Please design a shelf for a vehicle's motor drivers and switchgear: 4 kg with leads, shaken by floor joints, dry. Origin: mid-length, on the frame posts' outer faces, at the shelf's top; x along the shelf, y outward.

Two posts at x 185 and −115 have M6 threads 22 mm below the top; being welded, they may be 1 mm out. Two 16 mm pillars, tapped M6, support the shelf from below at (163, 131) and (−180, 131).

Four drivers, 28 mm wide and 118 mm long, stand across the shelf at x 180, 146, 112 and 78, centred on y 77. Each has M4 screws 104 mm apart. A 35 mm rail runs from x 60 to −202 at y 77, with M4 screws at x 46 and −188.

The pillars come loose, and a screw from under the frame's base plate holds each at its foot once the shelf is in. All other screws are worked from above or from the side. Room: x ±235, y up to 155. We build 100 a year.

One laser-cut sheet of 2 mm DC01, bent twice, makes the whole shelf without tooling. It is 430 × 149 mm and zinc plated.

The back flange is 40 mm deep and lies flat on the posts. Its two holes are 8 mm for M6 screws, which takes up 1 mm of error in the welded posts. The outer edge turns down 20 mm, which stiffens the side that rests on only two pillars.

Nobody can hold a nut under the shelf, so ten 5.4 mm holes take clinched M4 nuts: eight for the drivers and two for the rail.

The pillar at x 163 stands between two drivers that are only 6 mm apart, so a screw head wouldn't fit there. Both pillars therefore hang on studs pressed flush into 6 mm holes, and the top stays flat.

The part in build123d (millimetres):

```python
"""Driver tray."""

from functools import cache
from build123d import *

SKIN = 2
BEND_R = 2
TUBE = 30
POST_X = (-185, 115)
POST_Y = 150
TRAY_Z, TRAY_L, TRAY_Y1, TRAY_BACK, TRAY_LIP, TRAY_FIX_Z = 200, 430, 314, 40, 20, 178
PILLAR_X = (-163, 180)
PILLAR_Y = 296
BATTERY = (344, 122, 130)
BATTERY_Y = 232
BATTERY_EAR = 24
BATTERY_FIX_Y = (0, 40)
DRIVER, DRIVER_X, DRIVER_EAR, GEAR_Y = (28, 90, 80), (-180, -146, -112, -78), 14, -242
DIN_X0 = -60
DIN_SCREWS = (14, 248)
CLEAR = {3: 3.4, 4: 4.5, 5: 5.5, 6: 6.6, 8: 9}
CLINCH = {3: (4.2, 6.3, 1.5), 4: (5.4, 7.9, 2), 6: (8.7, 11, 4)}  # self-clinching nuts: hole, body, height
Y = Vector(0, 1, 0)
Z = Vector(0, 0, 1)
DOWN = (Align.CENTER, Align.CENTER, Align.MAX)
TRAY_Y0 = POST_Y + TUBE / 2


def at(origin, way=Z, x=None):
    """A place whose z points along way."""
    return Plane(origin, x_dir=x, z_dir=way).location


def pair(pitch):
    return [Pos(s * pitch / 2, 0) for s in (-1, 1)]


def on(places, *spots):
    """Each of the spots on each of the places."""
    return [p * s for p in places for s in spots]


def strip(line, plane=Plane.XY):
    """The section of a bent sheet, from its middle line: (corner points, inner radii)."""
    points, radii = line
    with BuildSketch(plane) as s:
        with BuildLine():
            FilletPolyline(*points, radius=[r + SKIN / 2 for r in radii])
        trace(line_width=SKIN)
    return s.sketch


def pocket(d, depth):
    Cylinder(d / 2, depth, align=DOWN, mode=Mode.SUBTRACT)


DRIVERS = [Pos(x, GEAR_Y, TRAY_Z) for x in DRIVER_X]
DRIVER_HOLES = on([Rot(0, 0, 90)], *pair(DRIVER[1] + DRIVER_EAR))
DIN = Pos(DIN_X0, GEAR_Y, TRAY_Z)
PACK = Pos(0, BATTERY_Y, TRAY_Z)
PACK_HOLES = [Pos(s * (BATTERY[0] + BATTERY_EAR) / 2, y) for s in (-1, 1) for y in BATTERY_FIX_Y]
TRAY_LINE = [(TRAY_Y0 + SKIN / 2, -TRAY_BACK), (TRAY_Y0 + SKIN / 2, -SKIN / 2), (TRAY_Y1 - SKIN / 2, -SKIN / 2), (TRAY_Y1 - SKIN / 2, -TRAY_LIP)], [BEND_R] * 2


@cache
def make_tray(side):
    """side -1 is this shelf, for the drivers and switchgear; side 1 is a similar one for the battery.
    y runs outward from the vehicle's centre line, so the posts' outer faces lie at y = 165; z = 0 is the shelf's top."""
    turn = Rot(0, 0, 0 if side > 0 else 180)
    m, nuts = (6, on([PACK], *PACK_HOLES)) if side > 0 else (4, on(DRIVERS, *DRIVER_HOLES) + [DIN * Pos(x, 0) for x in DIN_SCREWS])
    with BuildPart() as p:
        extrude(strip(TRAY_LINE, Plane.YZ), amount=TRAY_L / 2, both=True)
        with Locations(*[at((side * x, TRAY_Y0 + SKIN, TRAY_FIX_Z - TRAY_Z), Y) for x in POST_X]):
            pocket(CLEAR[6] + 1.4, SKIN)
        with Locations(*[(side * x, PILLAR_Y) for x in PILLAR_X]):
            pocket(6, SKIN)  # for flush studs, which stay clear of the drivers, or of the battery on side 1
        with Locations(*[Pos(0, 0, -TRAY_Z) * turn * q for q in nuts]):
            pocket(CLINCH[m][0], SKIN)
    return p.part


result = make_tray(-1)
```
